The big front wheels of a pool cleaner are open toward the outside. A cover should close each one, look tidy, and come off when the wheel's screw must be reached.

- Datum: the wheel's outer face, a flat ring from 55.7 to 63.7 mm in radius, with a notch in its edge for a blade.
- Web: 2.6 mm thick, its outer side 10.8 mm below the datum. It has four windows at 90 degrees; each has its outer edge on a radius of 48 mm and is 33 mm wide there.
- The parts on the wheel's axle end 3.6 mm below the datum.
- Behind the web, at the windows' outer edges, there is 3.5 mm of room. Beyond it, gears turn in one of the two wheels.
- It may stand out by at most 6 mm, since it sets the machine's width.
- It brushes along pool walls, turns at 28 rpm, and sees chlorine and sun.
- No tools to fit it. Yearly need 120,000, two per machine.

The windows offer a hold from behind, so the cap snaps in and needs no screws. Four tabs, 18 mm wide, reach through them and hook under the web by 0.7 mm. They are long, 14 mm, and 2 mm thick. Since they curve with the windows' edge, their inner corners lie 1.6 mm from the neutral axis, and the snap strains them by 3 x 1.6 x 0.7 / 14² = 1.7 percent. ASA bears about 1.9 percent now and then, but only some 1.1 percent again and again: the cap can come off for the screw now and then, but not as a habit.

The snap stretches the tabs' outer side, 1.3 mm from the neutral axis, by 3 x 1.3 x 0.7 / 14² = 1.4 percent. A sharp corner at the root would about double that to 2.8 percent, and the tab could crack. Each root therefore has a radius of 1 mm on its outer side, half the tab's thickness, which raises the strain only about 1.3 times, to 1.8 percent.

The barbs' holding faces slope at 45 degrees. A blade in the wheel's notch therefore lifts the cap off without breaking them.

The cap is 126 mm across and rests on the wheel's ring. It rises in a shallow dome to 4.2 mm, within the limit, and slides along a wall without an edge to catch. It is 2.2 mm thick in the middle and clears the axle's parts.

ASA keeps its colour in the sun. Each barb needs a slide in the mould, which 120,000 a year pay for.

The part in CadQuery (millimetres):

```python
"""Front cap. The wheel's outer face, the brief's datum, lies at z = 34.4, and +z points outward."""

import cadquery as cq

DRAFT = 0.6
WHEEL_WIDTH = 34.4
WEB_AT = 21
WEB = 2.6
FRONT_WINDOW_R = 48
FRONT_CAP_R = 63


def cap_tabs(window_r, width):
    """Four snap tabs that reach through a wheel's windows and hook under its web; their barbs let go over a ramp of 45 degrees."""
    r, under, root = window_r - 0.15, WEB_AT + 0.1, WHEEL_WIDTH + 0.05  # the radius at the tab's outer root runs out just inside the cap
    ring = (
        cq.Workplane("XZ")
        .polyline([
            (r - 1.9, WHEEL_WIDTH + 2.5),
            (r - 1.5, under - 2.7),
            (r - 0.2, under - 2.7),
            (r + 0.85, under - 1.1),
            (r + 0.85, under - 0.85),
            (r, under),
            (r, WEB_AT + WEB),
            (r + 0.12, root),
            (r + 2, root),
            (r + 2, WHEEL_WIDTH + 2.5),
        ])
        .close()
        .revolve(360, (0, 0), (0, 1))
        .edges("%CIRCLE")
        .filter(lambda e: abs(e.radius() - (r + 0.12)) < 0.01)
        .fillet(1)
    )
    top = cq.Plane(origin=(0, 0, WHEEL_WIDTH + 3), xDir=(1, 0, 0), normal=(0, 0, -1))
    sector = (
        cq.Workplane(top)
        .center((5 + 70) / 2, 0)
        .rect(70 - 5, width)
        .extrude(WHEEL_WIDTH + 3 - 10, taper=DRAFT)
    )
    return [ring.intersect(sector.rotate((0, 0, 0), (0, 0, 1), a)) for a in range(0, 360, 90)]


z, r = WHEEL_WIDTH, FRONT_CAP_R
crown_r = ((r - 1.7) ** 2 + 1.4 ** 2) / (2 * 1.4)  # the domed face is level at the axis
cap = (
    cq.Workplane("XZ")
    .moveTo(0, z + 2)
    .lineTo(FRONT_WINDOW_R - 4, z + 1)
    .lineTo(FRONT_WINDOW_R - 3, z)
    .lineTo(r, z)
    .lineTo(r, z + 1.2)
    .radiusArc((r - 1.7, z + 2.8), -1.8)
    .radiusArc((0, z + 4.2), -crown_r)
    .close()
    .revolve(360, (0, 0), (0, 1))
)
for tab in cap_tabs(FRONT_WINDOW_R, 18):
    cap = cap.union(tab)

result = cap
```
